We need the fixed half of a robot shoulder's end stop, 300 a year. It sits on a reducer's flange, and a pin on the turning arm hits one of its two replaceable pads.

Datum is the joint axis and the flange's top face. The flange has M5 screws on Ø96, 36° apart, all of which must stay in use, and a 4 mm dowel hole on the same circle midway between two of them. Call that 0°. Free room is between Ø86 and Ø112, 23 mm high.

Each pad is Ø10 × 24 with an M4 stud 5 mm long. Its axis is 17 mm up and lies on a tangent 48.5 mm from the joint axis, touching at 29.1° to either side. The pad's back face is 14 mm from that point, toward 0°. The pin is Ø12 on a Ø99 circle and its end is 12 mm up, so beyond the pads the part and its screw heads must stay below that.

A pad sees 2.6 kN at full motor torque and an estimated 15 kN in a runaway. Only the pad may suffer.

The room is a ring, so the part is a segment of one: Ø87 inside, Ø111 outside, 22 mm high, reaching 61° to each side of the dowel. That covers four flange screws, at ±18° and ±54°.

Only the middle stands full height, as an anvil with a flat end square to each pad. Beside it the foot drops to 6 mm. An M5 head on the foot then ends 11 mm up, and the pad's underside is at 12, so the pads pass over the inner two screws. The pin's end, also at 12, passes over the outer two.

I mill it from C45 flat bar. In a runaway, 15 kN on the pad's back face, about 66 mm² outside the thread, is 227 MPa, which C45 takes without yielding. At full motor torque the 4 mm dowel alone would see 207 MPa in shear. In a runaway it may yield until the screws bear, which is to be tested. The M4 threads are 6.5 mm deep, so the 5 mm studs can't bottom.

The model, in build123d:

```python
"""Shoulder stop. A segment, doweled and screwed to the reducer's flange; its anvil has a flat end for each pad.

z = 0 is the flange's top face. The brief's 0°, the dowel, lies on -x, which is 180° here."""

import math
from collections import namedtuple
from build123d import *

J1_LIMIT = 130
PITCH = {3: 0.5, 4: 0.7, 5: 0.8, 6: 1, 8: 1.25, 10: 1.5, 12: 1.5}   # M12 is a fine thread
TAP_DRILL = {3: 2.5, 4: 3.3, 5: 4.2, 6: 5, 8: 6.8, 10: 8.5, 12: 10.5}
CLEAR = {3: 3.4, 4: 4.5, 5: 5.5, 6: 6.6, 8: 9, 10: 11}
POINT = math.tan(math.radians(20)) / 2
CUT = Mode.SUBTRACT
CENTRE = [(0, 0)]


def circle_of(count, pcd, start=0, x=0):
    turns = [math.radians(start + 360 * k / count) for k in range(count)]
    return [(x + pcd / 2 * math.cos(t), pcd / 2 * math.sin(t)) for t in turns]


Reducer = namedtuple("Reducer", "flange body hub pilot cup depth height pcd count start out_pcd out_screw out_depth dowel_at out_dowel oring")
SIZE_25 = Reducer(107, 86, 66, 67, 62, 20, 36, 96, 10, 18, 42, 8, 12, 180, 54, 72)
DOWEL = 4
J1_OVERTRAVEL = 2
STOP_RING, STOP_T, STOP_FOOT = (87, 111), 22, 6   # the steel segment's inside and outside diameter, and the heights of its anvil and its foot
STOP_SPAN, J1_STOPS = 61, (3, 4, 5, 6)       # degrees that the foot runs to each side, and the flange screws that hold it
STOP_PCD = 99
STOP_PIN = 12
PAD_LEN = 24
PAD_R = 48.5
PAD_Z = 17
PAD_NOSE = 10                                # its length ahead of the tangent's point
PAD_THREAD = 6.5
PAD_ANGLE = 180 - J1_LIMIT - J1_OVERTRAVEL - math.degrees(math.asin((PAD_NOSE + STOP_PIN / 2) / (STOP_PCD / 2)))


def flange_holes(unit, turn=0):
    return circle_of(unit.count, unit.pcd, unit.start + turn)


def flange_dowel(unit, turn=0):
    return circle_of(1, unit.pcd, unit.dowel_at + turn)


def turned(profile, at=CENTRE, mode=Mode.ADD):
    """Revolves an outline of (diameter, z) about z, at each place."""
    outline = Face(Wire.make_polygon([(d / 2, 0, z) for d, z in profile]))
    with Locations(*at):
        add(Solid.revolve(outline, 360, Axis.Z), mode=mode)


def disc(d, z0, z1, at=CENTRE, mode=Mode.ADD):
    turned([(0, z0), (d, z0), (d, z1), (0, z1)], at, mode)


def hole(d, z0, z1, at=CENTRE):
    disc(d, z0, z1, at, CUT)


def blind(d, drill, runout, mouth, depth, at):
    way, end = math.copysign(1, depth), mouth + depth
    turned([(0, mouth), (d, mouth), (d, end), (drill, end), (drill, end + way * runout), (0, end + way * (runout + POINT * drill))], at, CUT)


def tapped(m, mouth, depth, at):
    """A blind thread, drilled two pitches deeper; the sign of depth is its way along z."""
    blind(m, TAP_DRILL[m], 2 * PITCH[m], mouth, depth, at)


def block(x0, x1, y0, y1, z0, z1, r=0, mode=Mode.ADD, draft=0, plane=Plane.XY):
    """A rectangle, with corner radius r, drawn at z0 and extruded to z1; draft narrows it on the way."""
    with BuildSketch(plane.offset(z0)) as sketch:
        with Locations(((x0 + x1) / 2, (y0 + y1) / 2)):
            RectangleRounded(x1 - x0, y1 - y0, r) if r else Rectangle(x1 - x0, y1 - y0)
    extrude(sketch.sketch, amount=z1 - z0, taper=draft, mode=mode)


def prism(points, z0, z1, plane=Plane.XY, mode=Mode.ADD):
    with BuildSketch(plane.offset(z0)) as sketch:
        Polygon(*points, align=None)
    extrude(sketch.sketch, amount=z1 - z0, dir=plane.z_dir, mode=mode)


def stop_holes(unit, stops):
    return [flange_holes(unit)[k] for k in stops]


PAD_SIDES = [(side, Rot(0, 0, 180 + side * PAD_ANGLE)) for side in (-1, 1)]
PAD_SEATS = [Plane(turn * Plane(origin=(PAD_R, side * (PAD_NOSE - PAD_LEN), PAD_Z), x_dir=(1, 0, 0), z_dir=(0, side, 0)).location) for side, turn in PAD_SIDES]

inside, outside = STOP_RING
with BuildPart() as part:
    turned([(inside, 0), (outside, 0), (outside, STOP_T), (inside, STOP_T)])
    prism(CENTRE + [circle_of(1, 2 * outside, 180 + k * STOP_SPAN)[0] for k in (-1, 0, 1)], 0, STOP_T, mode=Mode.INTERSECT)
    for side, turn in PAD_SIDES:
        block(0, outside, *sorted((side * (PAD_NOSE - PAD_LEN), side * outside)), STOP_FOOT, STOP_T, mode=CUT, plane=Plane(turn))
    hole(CLEAR[5], 0, STOP_FOOT, stop_holes(SIZE_25, J1_STOPS))
    hole(DOWEL, 0, STOP_T, flange_dowel(SIZE_25))
    with Locations(*PAD_SEATS):
        tapped(4, 0, -PAD_THREAD, CENTRE)

result = part.part
```
